A laser welding head is screwed to a robot's metal bracket, and this part must keep metal from touching metal at that joint. Positions are from the bracket's lower edge and centreline.

- Bracket face: 70 mm wide, 125 mm high. The head's own plate covers the lower 90 mm.
- Four M5 screws pass through at ±21 mm, 11 and 51 mm up. They have insulating bushes in the bracket.
- Two 5 mm dowels come from the head's side, on the centreline, 9 and 53 mm up.
- Two 5 mm dowels come from the bracket's side, at ±24 mm, 76 mm up.
- Each dowel enters this part by 5 mm and must not reach the metal opposite.
- The head must return to the same place after removal.
- It weighs about 5 kg. Each screw pulls with about 6 kN.
- Warm air with fume. 200 a year.

It has to insulate, but it must also locate the head and stand the pull of the screws for years without creeping. Soft plastics would let the screws go slack, so I choose phenolic laminate. It comes as strip, and sawing, drilling and reaming are all it needs.

The plate covers the same 70 by 90 mm as the head's plate. Four screws at 6 kN press it with 24,000 / 6,300 = 3.8 MPa, which the laminate hardly notices.

The dowels set the thickness. They enter by 5 mm, and at 8 mm thick there are 3 mm left between each pin's end and the metal opposite. No pin passes right through, and the two pairs sit in different places. Their holes are reamed to 5 mm, so that the head comes back to its position. The screw holes are 5.5 mm.

CAD program (CadQuery, mm):

```python
"""Insulating plate. The origin is the middle of the face toward the head, 45 mm above the bracket's lower edge; Y points up, Z toward the bracket."""

import cadquery as cq

ANGLE_LEG, ANGLE_WIDE = 125, 70
INSULATOR_THICK = 8
HEAD_PLATE_HIGH = 90

CLEARANCE = {3: 3.4, 4: 4.5, 5: 5.5, 6: 6.6, 8: 9, 10: 11, 12: 13}

HEAD_SCREWS_Y = -94 - (HEAD_PLATE_HIGH / 2 - ANGLE_LEG)
HEAD_DOWELS, BRACKET_DOWELS, DOWEL_D = [(0, -22), (0, 22)], [(-24, 45), (24, 45)], 5  # both pairs end inside the insulating plate
HEAD_PLATE_SIZE = (ANGLE_WIDE, HEAD_PLATE_HIGH)

thick = INSULATOR_THICK
holes = cq.Workplane("XY", origin=(0, HEAD_SCREWS_Y, 0))

result = (
    cq.Workplane("XY")
    .rect(*HEAD_PLATE_SIZE)
    .extrude(thick)
    .cut(holes.rarray(42, 40, 2, 2).circle(CLEARANCE[5] / 2).extrude(thick))
    .cut(holes.pushPoints(HEAD_DOWELS + BRACKET_DOWELS).circle(DOWEL_D / 2).extrude(thick))
)
```
